A 12 kV vacuum interrupter has a metal cap brazed on each end of a ceramic tube. The edge of that joint would concentrate the electric field. Design the part that screens it, one design for both ends.

Heights run from the cap's inside floor.
- Cap: floor flat out to 67.5 mm diameter.
- Ceramic: starts at 9.5 mm, bore 71 mm. Cover at least its first 5 mm.
- Through the middle: a 28 mm stem at one end, a 44 mm bellows at the other.
- Facing it: a floating metal shield, from 34.5 mm at the nearer end; 75 kV impulses.
- Gas must pass freely to a 0.3 mm pumping gap at the ceramic's end.
- One end also carries a getter strip, 24 x 5 x 0.3 mm, hidden from the contacts.
- Two vacuum furnace runs, the hotter near 870 °C, then vacuum for life.
- No outside load.
- 100,000 a year.

This part bears no outside load, so thin sheet will do. I draw it from 0.5 mm stainless 304L, which survives the furnace and suits vacuum.

The 46 mm hole clears the bellows by 1 mm all round and passes the stem easily, so one part serves both ends. It leaves a flat ring 3 mm wide to braze to the cap.

The 58 mm wall rises to 15 mm, 5.5 mm past the ceramic's end. Its rim turns outward and back on a 1.6 mm radius, so the raw edge points at the cap instead of the opposite shield.

The rim is 63.4 mm across, 3.8 mm clear of the ceramic. That ring-shaped passage is about 800 mm², against 71 x π x 0.3 = 67 mm² at the pumping gap, so it doesn't throttle the pump.

Below the turned edge, the outside wall is straight from 3 to 11.4 mm, enough for spot-welding the 5 mm getter strip.

The model, in build123d:

```python
"""End shield."""

from build123d import *

SHIELD_T = 0.8
BEND_R = 0.8
CURL_R = BEND_R + SHIELD_T
END_D, END_H, END_R, END_T, END_HOLE, END_LIP = 58, 15, 3, 0.5, 46, 2
UP = (Align.CENTER, Align.CENTER, Align.MIN)


def rings(part, d, z):
    """The round edges of that diameter at that height."""
    circles = part.edges().filter_by(GeomType.CIRCLE)
    return [e for e in circles if abs(e.radius - d / 2) < 0.01 and abs(e.arc_center.Z - z) < 0.01]


def drawn_cup(d, h, r, t):
    """A sheet cup before it is pierced: floor on z = 0, mouth upward."""
    with BuildPart() as cup:
        Cylinder(d / 2, h, align=UP)
        with Locations((0, 0, t)):
            Cylinder(d / 2 - t, h, align=UP, mode=Mode.SUBTRACT)
        fillet(rings(cup, d - 2 * t, t), r - t)
        fillet(rings(cup, d, 0), r)
    return cup.part


def round_sheet(middle, t):
    """Sheet of thickness t about that middle line of its half section."""
    with BuildPart() as sheet:
        with BuildSketch(Plane.XZ):
            trace(middle, t)
        revolve(axis=Axis.Z)
    return sheet.part


def rolled_rim(d, z, t, r, angle, lip=0):
    """The rim on a wall that ends at height z: rolled inward, or outward by a negative angle, then straight for lip."""
    with BuildLine() as middle:
        arc = JernArc(((d - t) / 2, z), (0, 1), r - t / 2, angle)
        if lip:
            Line(arc @ 1, arc @ 1 + arc % 1 * lip)
    return round_sheet(middle.line, t)


with BuildPart() as shield:
    add(drawn_cup(END_D, END_H - CURL_R, END_R, END_T))
    add(rolled_rim(END_D, END_H - CURL_R, END_T, CURL_R, -180, END_LIP))
    Hole(END_HOLE / 2)

result = shield.part
```
